The ram of our punch press hangs on an eccentric shaft with a main bearing at each side of the frame. Each bearing's housing, 230 mm in diameter, passes through a side plate that is 40 thick, 38 at the housing's milled seat. That is too short a hold, because the bearing's middle lies 90 inside the plate's inner face. Give it a longer hold, on the inside.

At full force each bearing pushes up with 150 kN, half of 300.

Room, from the bearing's axis: a roof plate 165 below, the top plate 465 above, ribs 295 to each side. A cable trough passes 62 inside the right plate's inner face.

Outside the right plate sits a gear case with a 230 kg motor. Its seat is 524 wide and reaches 417 above the axis; back that up too. One design should serve both sides: 240 a year for 120 machines.

The weak point is tilting, since the load acts well inside the plate. With the bore alone holding the housing, 38 of seat would see 150 kN/(230 × 38) + 6 × 150 kN × 109/(230 × 38²) = 313 N/mm² at its inner edge, above the yield of S235. Another 60 makes the seat 98 long and brings that to 150 kN/(230 × 98) + 6 × 150 kN × 79/(230 × 98²) = 39 N/mm². Sixty is also about all that fits, as the cable trough passes 2 from its face.

The piece is a rectangle of S235, flame cut and welded to the side plate. It is 560 wide, which leaves 15 to each rib, and covers the gear case's seat in width. It stands on the roof plate, 165 below the axis, and ends 440 above it, higher than that seat.

The 230 bore is flame cut with stock and finished in line through both side plates after welding, so that the two housings line up.

The model, in CadQuery:

```python
"""Doubler."""

import cadquery as cq

DOUBLER_T = 60
HOUSING_D = 230

result = (
    cq.Workplane("XY", origin=(0, 0, -165))
    .box(DOUBLER_T, 2 * 280, 440 + 165, centered=(True, True, False))
    .cut(cq.Workplane("YZ").circle(HOUSING_D / 2).extrude(DOUBLER_T, both=True))
)
```
